- The steel core of one side of a small shuttle's roof: front pillar, roof edge and rear pillar in one line.
- Datum: its front foot. The rear foot is 2,556 mm behind at the same height, and the crown is 1,003 mm up. Both feet are welded to 60 x 30 mm plates.
- It lies in a plastic cover, open on one side, about 70 mm wide and 64 mm deep inside. It needs 4 mm for an elastic bed at the bottom, and room beside it for 4 mm cables.
- The cover's centre line leans 5° at the front foot, then bends through 17° at 1,000 mm radius, 58° at 450, 17° at 4,880, 52° at 600 and 18° at 1,500.
- Three cross bows are welded to its open side.
- Load: a person pulls with 1 kN at roof height; all of it may reach one foot.
- 200 a year.

The cover leaves 60 mm of depth after the elastic bed, and I use all of it, because a sideways pull bends the tube that way. At 1 m above the foot, 1 kN gives 1.0 kN m. A 30 x 60 x 3.5 mm tube has a modulus of about 8,500 mm³ in that direction and sees about 120 MPa. Fore and aft the modulus is about 5,400 mm³, and the same moment would give 185 MPa. Mild steel, with a yield of 235, is enough.

The width is 30 mm, which leaves about 20 mm on each side for cables. It also makes the bending easy: the tightest radius, 450 mm, is fifteen times the tube's height in the bend.

Each tube is one length of about 3.84 m, rolled through all five arcs on a CNC bender. No weld then falls in a pillar. All bends lie in one plane, so the same piece turned over serves the other side. Both ends are cut square, to meet their plates.

The part in build123d (millimetres):

```python
"""Arch tube. x runs rearward and y up, in the arch's plane; the middle of the front foot is at x = 3.9, y = -138."""

from math import cos, radians, sin, tan
from build123d import *

ARCH_Y = 16
ARCH_RAKE, ARCH_LEG = 5, 230
ARCH_ARCS = ((1000, 17), (450, 58), (4880, 17), (600, 52), (1500, 18))
ARCH_TUBE = (30, 60, 3.5)            # steel tube inside each arch
LEG_END = -138                       # y of the tube's two ends, which are its feet


def arch_point(turn, out=0):
    """In the arch's plane: where its centre line has turned so far from upright, moved outward by out."""
    y, z, start = ARCH_Y + ARCH_LEG * sin(radians(ARCH_RAKE)), ARCH_LEG * cos(radians(ARCH_RAKE)), ARCH_RAKE
    for radius, sweep in ARCH_ARCS:
        a, b = radians(start), radians(min(max(turn, start), start + sweep))
        y, z, start = y + radius * (cos(a) - cos(b)), z + radius * (sin(b) - sin(a)), start + sweep
    return Vector(y - out * cos(radians(turn)), z + out * sin(radians(turn)))


ARCH_END = ARCH_RAKE + sum(sweep for _, sweep in ARCH_ARCS)


def leg_point(turn, height):
    """On the straight front or rear leg, at a height above y = 0."""
    top = arch_point(turn)
    return Vector(top.X + (height - top.Y) * tan(radians(turn)), height)


def arch_band(width, front_end, rear_end):
    """A face along the arch's centre line, cut square at two heights."""
    edges, ends = [], []
    for out in (width / 2, -width / 2):
        turn = ARCH_RAKE
        for _, sweep in ARCH_ARCS:
            edges.append(Edge.make_three_point_arc(*(arch_point(turn + sweep * k / 2, out) for k in range(3))))
            turn += sweep
        for turn, height in ((ARCH_RAKE, front_end), (ARCH_END, rear_end)):
            ends.append(leg_point(turn, height) + arch_point(turn, out) - arch_point(turn))
            edges.append(Edge.make_line(ends[-1], arch_point(turn, out)))
    return Face(Wire([*edges, Edge.make_line(ends[0], ends[2]), Edge.make_line(ends[1], ends[3])]))


width, depth, wall = ARCH_TUBE
with BuildPart() as tube:
    extrude(arch_band(width, LEG_END, LEG_END), depth / 2, both=True)
    extrude(arch_band(width - 2 * wall, LEG_END - 1, LEG_END - 1), depth / 2 - wall, both=True, mode=Mode.SUBTRACT)

result = tube.part
```
